Design the output pinion of a 4.5 N m servo motor; 3,000 a year run in gearbox oil. It has 12 teeth of normal module 0.8, 20° pressure angle, 25° left-hand helix and +0.4 profile shift, each thinned by 0.04 mm at the pitch circle, and they cover the 16.5 mm ahead of the end of a 17.5 mm shaft sleeve without a gap. From that end, the sleeve has a ground 9 H6 socket 18.5 mm deep with a 9.8 mm mouth, then an 8 mm hole to 27 mm; at mid-tooth the wheel pushes with 850 N round, 340 N apart and 400 N along the axis, in both directions.

Teeth right up to a thicker sleeve leave a hob nowhere to go, so they are cut before the pinion enters the shaft. The root circle is 9.23 mm and the shank 9.03 mm, so the hob runs out freely over the shank.

16MnCr5 gives hard flanks over a tough core. The shank is ground after hardening on the same centres as the hobbing, so it runs true to the teeth. The flanks are only tumbled.

At its loosest the shank is 0.018 mm tight and grips with about 5 kN; torque and thrust together ask 1.1 kN. Behind it a knurl of 8.06 mm mean diameter, 7 mm long, cuts into the 8 mm hole as a second lock.

The weak section is the grinding relief beside the teeth, 8.73 mm across. It sees about 150 MPa of reversing bending, so its root has an R0.6 and its depth is held to 0.15 mm.

The model, in CadQuery:

```python
"""Pinion. The teeth's free end lies on z = 0 and the sleeve's end at z = 16.5; the shank points to +z."""

import math
import cadquery as cq

LEAD_IN = 0.5
RELIEF_FLAT, RELIEF_LONG = 1.2, 2.2  # grinding relief after DIN 509 E
SHANK_D, SHANK_L, SHANK_PRESS = 9, 18, 0.03
SHANK_RELIEF_DEPTH, SHANK_RELIEF_R = 0.15, 0.6
KNURL_D, KNURL_L, KNURL_PRESS = 8, 7.5, 0.06  # straight knurl DIN 82 RAA 0.5, drawn at its mean diameter
TEETH, MODULE, PRESSURE, HELIX, SHIFT, BACKLASH, FACE_W = 12, 0.8, 20, -25, 0.4, 0.08, 16.5
PITCH_D = TEETH * MODULE / math.cos(math.radians(HELIX))
TIP_D, ROOT_D = PITCH_D + 2 * MODULE * (1 + SHIFT), PITCH_D - 2 * MODULE * (1.25 - SHIFT)
CENTRE_D = 2.5  # 60 degree centres in both ends of the pinion
CENTRE_SLOPE = 1 / math.tan(math.radians(30))
CENTRE_DEPTH = CENTRE_SLOPE * CENTRE_D / 2


def polar(radius, angle):
    return radius * math.cos(math.radians(angle)), radius * math.sin(math.radians(angle))


TEETH_END, SHANK_END, PINION_L = FACE_W + SHANK_RELIEF_R, FACE_W + SHANK_L, FACE_W + SHANK_L + KNURL_L


def tooth_outline():
    """The involute teeth as seen along the axis, with a tooth on +x."""
    pressure = math.atan(math.tan(math.radians(PRESSURE)) / math.cos(math.radians(HELIX)))
    base = PITCH_D / 2 * math.cos(pressure)
    at_pitch = (math.pi / 2 + 2 * SHIFT * math.tan(math.radians(PRESSURE))) / TEETH - BACKLASH / 2 / PITCH_D

    def half_angle(r):
        roll = math.acos(min(base / r, 1))
        return math.degrees(at_pitch + math.tan(pressure) - pressure - math.tan(roll) + roll)

    radii = [base + (TIP_D / 2 + 0.1 - base) * k / 5 for k in range(6)]
    outline = cq.Workplane("XY")
    for k in range(TEETH):
        middle = 360 * k / TEETH
        rising, falling = ([polar(r, middle + side * half_angle(r)) for r in radii] for side in (-1, 1))
        outline = (
            outline.spline(rising)
            .lineTo(*falling[-1])
            .spline(falling[::-1])
            .threePointArc(
                polar(ROOT_D / 2, middle + 180 / TEETH),
                polar(base, middle + 360 / TEETH - half_angle(base)),
            )
        )
    return outline.close()


shank_r = (SHANK_D + SHANK_PRESS) / 2
relief_r = shank_r - SHANK_RELIEF_DEPTH
knurl_r = (KNURL_D + KNURL_PRESS) / 2

# Half section of the turned blank
blank = (
    cq.Workplane("XZ")
    .moveTo(0, CENTRE_DEPTH)
    .lineTo(CENTRE_D / 2, 0)
    .lineTo(TIP_D / 2 - 0.7, 0)
    .lineTo(TIP_D / 2, 0.7)
    .lineTo(TIP_D / 2, FACE_W - 0.2)
    .lineTo(TIP_D / 2 - 0.2, FACE_W)
    .lineTo(relief_r + SHANK_RELIEF_R, FACE_W)
    .tangentArcPoint((-SHANK_RELIEF_R, SHANK_RELIEF_R))
    .lineTo(relief_r, FACE_W + RELIEF_FLAT)
    .lineTo(shank_r, FACE_W + RELIEF_LONG)
    .lineTo(shank_r, SHANK_END - LEAD_IN)
    .lineTo(knurl_r, SHANK_END + LEAD_IN)
    .lineTo(knurl_r, PINION_L - LEAD_IN)
    .lineTo(knurl_r - LEAD_IN, PINION_L)
    .lineTo(CENTRE_D / 2, PINION_L)
    .lineTo(0, PINION_L - CENTRE_DEPTH)
    .close()
    .revolve(360, (0, 0, 0), (0, 1, 0))
)

twist = math.degrees(TEETH_END * math.tan(math.radians(HELIX)) / (PITCH_D / 2))
shank = cq.Workplane("XY", origin=(0, 0, FACE_W)).circle((ROOT_D + SHANK_D) / 4).extrude(PINION_L)
result = tooth_outline().twistExtrude(TEETH_END, twist).union(shank).intersect(blank)
```
